Under the lockers of a delivery robot, a bolted lid closes the way to the drive electronics. Liquid spilt above must not get past it.

- The lid is flat aluminium, only 1.5 mm thick, 244 x 164 mm with 10 mm corner radii.
- It lies over an opening of 204 x 124 mm with 10 mm corner radii, in a flat plastic top.
- Eight M4 screws pull it down. From the middle they stand at x -112, 0 and 112 mm and y -72, 0 and 72 mm, without the centre.
- The screws are 10 mm long and must reach right through a 4 mm threaded frame, bonded under the 3 mm plastic top.
- The lid is opened for service and must seal again.
- 150 a year.

The weak member here is the lid. Its screws are up to 112 mm apart, and 1.5 mm of aluminium would bow up between them over solid rubber, leaving gaps just where the clamping is weakest. So the seal has to be soft: closed-cell EPDM foam, which yields easily yet doesn't soak up a spill.

I take 2 mm sheet and squeeze it by 30 %, to 1.4 mm. That evens out a slightly wavy formed top. It also suits the screws: 1.5 + 1.4 + 3 + 4 = 9.9 mm, so a 10 mm screw uses the whole thread.

The ring fills the full 20 mm between the lid's edge and the opening. The screws run down its middle through 4.5 mm holes, with foam on both sides of each, so water from the lid's edge has to cross the outer half before it reaches even a screw. What creeps down a screw from above is left to its head and thread, and is to be tested. Laser cutting makes the ring in one piece, with no joint at the corners and no die to pay for.

CAD program (build123d, mm):

```python
"""Lid gasket, drawn as cut, before it is squeezed. The middle of the opening lies at x = 0, y = -95; the face on the plastic top is z = 0."""

from build123d import *

PASS = {3: 3.4, 4: 4.5, 5: 5.5, 6: 6.6, 8: 9}  # clearance holes
LID_Y = -95
LID_OPENING = (204, 124)
LID_LAP = 20
GASKET_T = 2
UP = (0, 0, 1)
DOWN = (0, 0, -1)
STANDING = (Align.CENTER, Align.CENTER, Align.MIN)
CUT = Mode.SUBTRACT


def at(point, way=UP, across=None):
    """A place whose z points along way."""
    return Location(Plane(point, x_dir=across, z_dir=way))


def pegs(points, d, length, way=UP, mode=Mode.ADD):
    with Locations(*[at(p, way) for p in points]):
        Cylinder(d / 2, length, align=STANDING, mode=mode)


def holes(points, d, depth, way=DOWN):
    pegs(points, d, depth, way, CUT)


def rounded(w, h, r, plane=Plane.XY, middle=(0, 0)):
    with BuildSketch(plane) as sketch:
        with Locations(middle):
            SlotOverall(w, h) if r == h / 2 else RectangleRounded(w, h, r)
    return sketch.sketch


LID = tuple(side + 2 * LID_LAP for side in LID_OPENING)
LID_POINTS = [(i * (LID[0] - LID_LAP) / 2, LID_Y + j * (LID[1] - LID_LAP) / 2, 0) for j in (-1, 0, 1) for i in (-1, 0, 1) if i or j]


def lid_opening():
    return rounded(*LID_OPENING, 10, middle=(0, LID_Y))


thickness = GASKET_T
hole = PASS[4]
opening = True

with BuildPart() as plate:
    extrude(rounded(*LID, 10, middle=(0, LID_Y)), thickness)
    holes(LID_POINTS, hole, thickness, UP)
    if opening:
        extrude(lid_opening(), thickness, mode=CUT)

result = plate.part
```
